A gripper's welded aluminium frame has a pair of plates along its middle and one plate along each side, all upright and parallel. A brace on each half must keep the side plate from swaying when the robot stops hard; sideways braking at 9 m/s² puts about 1.2 kN along it, in push or pull.

The facing plate surfaces are 428 mm apart. The brace lies level, and its far end meets the side plate 544 mm further back than its near end meets the middle plate. Solid metal for the joint is at least 72 mm long at each end, and the side plate's top edge is 23 mm above the brace's centre line. 600 a year, in damp air.

The load runs along the brace and reverses, so a straight closed tube suits it. The length between joint centres is √(428² + 544²) = 692 mm, and both ends are mitred at about 52° to lie flat on the parallel plates.

I use 6061-T6 box section, 40 × 40 × 4 mm. Its stress under 1.2 kN is only about 2 MPa, and buckling is far away; the size is there for the joints. Mitred, a 40 mm tube has a footprint about 65 mm long, which stays within the solid area at each end, and the 4 mm wall welds without burning through. Its upper face stays 3 mm below the side plate's edge.

Both cuts are parallel, so the same piece turned over fits the other half. One saw setting makes them all.

The part in CadQuery (millimetres):

```python
"""Diagonal."""

import math
import cadquery as cq

PLATE_T = 12.7
SIDE_Y = 480
SPINE_Y = 39


def strut(start, end, normals):
    """A square tube from face to face, mitred to their normals: its length, and its mitres."""
    run = cq.Vector(*end) - cq.Vector(*start)
    plane = cq.Plane(start, run.cross(cq.Vector(*normals[0])).cross(run), run)
    mitres = [math.degrees(math.atan(-plane.xDir.dot(cq.Vector(*n)) / plane.zDir.dot(cq.Vector(*n)))) for n in normals]
    return run.Length, mitres


DIAGONAL_Z = -228
w, wall = 40, 4
length, mitres = strut((-190, SPINE_Y + PLATE_T, DIAGONAL_Z), (-734, SIDE_Y, DIAGONAL_Z), [(0, 1, 0), (0, 1, 0)])


def bar(width, radius):
    """A solid square bar with rounded corners, longer than the tube by w at each end."""
    return (
        cq.Workplane("XY", origin=(0, 0, -w))
        .rect(width, width)
        .extrude(length + 2 * w)
        .edges("|Z")
        .fillet(radius)
    )


tube = bar(w, 1.5 * wall).cut(bar(w - 2 * wall, 0.5 * wall))

# the side view between the two mitres
low, high = (w * math.tan(math.radians(mitre)) for mitre in mitres)
between = (
    cq.Workplane("XZ")
    .polyline([(-w, -low), (w, low), (w, length + high), (-w, length - high)])
    .close()
    .extrude(w, both=True)
)

result = tube.intersect(between)
```
